- Holds a hand-turned lead screw in the steel plate of a lid and takes its thrust.
- Datum: underside of that plate, which is 2 mm thick with a reamed 24 mm hole.
- Screw journal 9.94 mm, stainless steel. A 14 mm collar turns 13.6 above the datum.
- Thrust: up to 300 N upward, through a 10 x 16 x 1 steel washer whose top face runs 8.5 above the datum. Below the washer a circlip, 16.2 across, turns with the screw.
- A nut, 19.6 mm across, rises on the screw to 5 above the datum, and must stop there.
- A flat carriage comes up to 2 below the datum.
- Greased for life; the lid's heater works at 105 °C nearby.
- 3,000 a year, fitted from below.

Brass runs well on greased stainless steel and cuts quickly, so the bearing is turned from C360 bar.

Thrust is upward, so a 29 mm flange lies under the plate and carries it directly. The press fit only has to stop the bearing from turning or dropping out. Its knurled seat is 24.08 mm for a 24 mm hole, with a taper above it to lead it in. The flange is 1.5 mm thick, which leaves 0.5 mm above the carriage.

Inside, the bore has three diameters. The top 5 mm is the 10 mm journal bore. Below it a 17.2 mm recess clears washer and circlip, and its roof is the thrust face: 300 N over 122 mm² is 2.5 MPa. A 20.2 mm recess then lets the nut in, and its step, 5 mm above the plate's underside, is the nut's stop.

Seat, knurl and bore are cut in one chucking, so they run true to each other.

The model, in FreeCAD:

```python
"""Screw bearing."""

import FreeCAD as App
import Part
from FreeCAD import Vector

BRIDGE_Z = 227.5
CARRIAGE_T = 3
CARRIAGE_Z = BRIDGE_Z - 2 - CARRIAGE_T
SCREW_D = 10
BEARING_D = 24
BEARING_Z = (236, 241)
NUT_Z = (220, 232.5)
PRESS = 0.08


def turned(*profile):
    """A round piece from its (radius, z) corners."""
    points = [Vector(r, 0, z) for r, z in profile]
    face = Part.Face(Part.makePolygon(points + points[:1]))
    return face.revolve(Vector(0, 0, 0), Vector(0, 0, 1), 360)


def lowered(profile, z):
    return [(r, height - z) for r, height in profile]


R, SEAT = SCREW_D / 2, CARRIAGE_Z + CARRIAGE_T
BODY = (BEARING_D + PRESS) / 2
RECESS_R = 10.1
CLIP_ROOM = 8.6
BEARING = lowered([(RECESS_R, SEAT + 0.5), (14.5, SEAT + 0.5), (14.5, BRIDGE_Z), (BODY, BRIDGE_Z), (BODY, BRIDGE_Z + 3), (BODY - 0.5, BRIDGE_Z + 4), (BODY - 0.5, BEARING_Z[1]),
                   (R, BEARING_Z[1]), (R, BEARING_Z[0]), (CLIP_ROOM, BEARING_Z[0]), (CLIP_ROOM, NUT_Z[1]), (RECESS_R, NUT_Z[1])], BRIDGE_Z)

result = turned(*BEARING)
Part.show(result)
```
